- Closes the gap between a pool robot's removable filter and its tray, so that sand cannot pass round the mesh.
- The filter's PP frame is 3 mm thick. Its edge runs 0.8 mm inside the tray's wall, all round an outline of about 370 × 357 mm. Along its upper edge is a rebate, 2.4 mm wide and 1.6 mm deep.
- The wall leans outward by 3° going up. Moulding tolerances and warp over that length must be taken up.
- The owner presses the filter in from above and lifts it out by hand, often with sand on the wall.
- Water flows upward through the filter, with up to 0.05 bar across it.
- It must stay on the frame. 40,000 a year.

Over 370 mm no rigid edge follows the wall closely enough, so a soft lip has to take up the difference. I mould it in TPE as a second shot on the PP frame; it bonds there and cannot be lost in rinsing.

The foot fills the 2.4 × 1.6 mm rebate. From it the lip rises 3.4 mm above the frame, leans outward and thins from 2.4 to 1 mm. Its tip is drawn 0.9 mm beyond the wall's line at the frame. The wall's 3° takes back about 0.3 mm, so some 0.6 mm of preload remains.

The lip points up, so it trails when the filter is pressed down and does not catch. The price is that the pressure comes from below, acts on the lip's outer side and pushes it off the wall; only its preload holds it there, and that is to be tested.

The model, in FreeCAD:

```python
"""Filter seal. A soft lip in a rebate of the frame's rim, which leans on the base's wall all round.
The base is the tray, and its seam is where the robot's cover meets it. z = 0 is the frame's underside."""

import math
import FreeCAD as App
import Part
from FreeCAD import Vector

WALL = 3
NOSE, TAIL, SIDE = -196, 170, 189.5
PLAN = [(55, NOSE), (152, -69), (SIDE, -55), (SIDE, 64), (122, TAIL)]
PLAN_RADII = [18, -45, 5, 10, 24]  # negative: a hollow corner
SEAM = 73
NOSE_SEAM = 61
BASE_DRAFT = 3
FILTER_Z = 57
FILTER_T = 3
FILTER_PLAY = 0.8
FILTER_LIP = [(1.4, FILTER_PLAY, 2.4), (FILTER_T, FILTER_PLAY, 2.4), (4, 0.1, 1.6), (5.4, -0.9, 1.5), (6.4, -0.9, 1)]  # height, inset from the base's wall, thickness


def tan(degrees):
    return math.tan(math.radians(degrees))


def whole(half):
    """A symmetric outline from its half at +x."""
    return [*half, *[(-x, y) for x, y in reversed(half)]]


def shifted(points, d):
    """A polygon with every side moved inward by d."""
    p = [Vector(x, y, 0) for x, y in points]
    way = math.copysign(1, sum(a.cross(b).z for a, b in zip(p, p[1:] + p[:1])))
    n = [Vector(0, 0, way).cross(b - a).normalize() for a, b in zip(p, p[1:] + p[:1])]
    moved = [q + (u + v) * (d / (1 + u.dot(v))) for q, u, v in zip(p, n[-1:] + n[:-1], n)]
    return [(q.x, q.y) for q in moved]


def outline(points, radii, z):
    """A wire at height z, of a polygon with a radius at each corner."""
    p = [Vector(x, y, z) for x, y in points]
    arcs = []
    for before, corner, after, r in zip(p[-1:] + p[:-1], p, p[1:] + p[:1], radii):
        u = (before - corner).normalize()
        v = (after - corner).normalize()
        half = u.getAngle(v) / 2
        reach = r / math.tan(half)
        middle = corner + (u + v).normalize() * (r / math.sin(half) - r)
        arcs.append((corner + u * reach, middle, corner + v * reach))
    edges = []
    for arc, following in zip(arcs, arcs[1:] + arcs[:1]):
        edges.append(Part.Arc(*arc).toShape())
        edges.append(Part.LineSegment(arc[2], following[0]).toShape())
    return Part.Wire(edges)


def plan_corners(inset, nose=0.0, wall=0.0):
    """The body's corners and their radii; nose draws the narrow end in, where the seam lies lower."""
    half = [(PLAN[0][0] - nose * 0.5, NOSE + nose), *PLAN[1:]]
    radii = [max(r - wall, 1) if r > 0 else wall - r for r in PLAN_RADII]
    return shifted(whole(half), inset + wall), radii + radii[::-1]


def filter_corners(inset):
    """The filter's outline, that far inside the base's wall."""
    return plan_corners((SEAM - FILTER_Z) * tan(BASE_DRAFT), (NOSE_SEAM - SEAM) * tan(BASE_DRAFT), WALL + inset)


outer = Part.makeLoft([outline(*filter_corners(inset), z) for z, inset, thick in FILTER_LIP], True, True)
inner = Part.makeLoft([outline(*filter_corners(inset + thick), z) for z, inset, thick in FILTER_LIP], True, True)

result = outer.cut(inner)
Part.show(result)
```
